- Spacer between the two printed plastic plates of a small quadcopter. Four per craft, 1,200 a year.
- Datum: the lower plate's top face. The upper plate's underside is 15 mm above it.
- The post stands in a round seat in the lower plate, 4.8 mm across and 0.6 mm deep.
- An M2 screw enters each end through a 2.3 mm hole in the plate: 4 mm deep below, 3.4 mm above. Each clamps with 125 N, and the plastic yields at about 40 MPa.
- Printed sleeves with 5 mm bores slide down over the post.
- The upper screws are undone whenever the upper plate comes off for a repair. Used outdoors; every gram counts.

Screws undone again and again want metal threads, and mass rules out steel, so the post is turned from 6061-T6 bar and anodised. It is 15.6 mm long: the 15 mm gap plus the seat.

The plastic sets the end diameter. A 4.5 mm end with its 0.2 mm chamfer bears on 9.0 mm² round the screw hole, so 125 N gives 14 MPa. A 3.5 mm end would bear on 3.4 mm² and give 37 MPa, close to yield.

Between the ends that width isn't needed, so the post narrows to a 3.5 mm waist. Sloped shoulders lead into it, and sleeves slide past without catching. A 1.6 mm bore runs right through, so one drilling serves both threads. Each thread is 6 mm deep, at least 2 mm more than its screw uses. Both ends are alike, so the post can't be fitted upside down.

The part in CadQuery (millimetres):

```python
"""Post. z = 0 is its lower end, on the floor of the seat, 0.6 below the lower plate's top face."""

import cadquery as cq

BAY = 15
M2 = 2
POST_D = 4.5
POST_THREAD = 6
POST_DRILL = 1.6
POST_CHAMFER = 0.2
POST_SEAT = 0.6
WAIST_D = 3.5
POST_LAND = 2
WAIST_SLOPE = 1
POST_L = BAY + POST_SEAT

end = [(0, 0), (POST_D / 2 - POST_CHAMFER, 0), (POST_D / 2, POST_CHAMFER), (POST_D / 2, POST_LAND), (WAIST_D / 2, POST_LAND + WAIST_SLOPE)]

post = (
    cq.Workplane("XZ")
    .polyline(end + [(r, POST_L - z) for r, z in end[::-1]])
    .close()
    .revolve(360, (0, 0, 0), (0, 1, 0))
    .faces(">Z").workplane().hole(POST_DRILL)
    .faces("<Z").workplane().hole(M2, POST_THREAD)
    .faces(">Z").workplane().hole(M2, POST_THREAD)
)

result = post
```
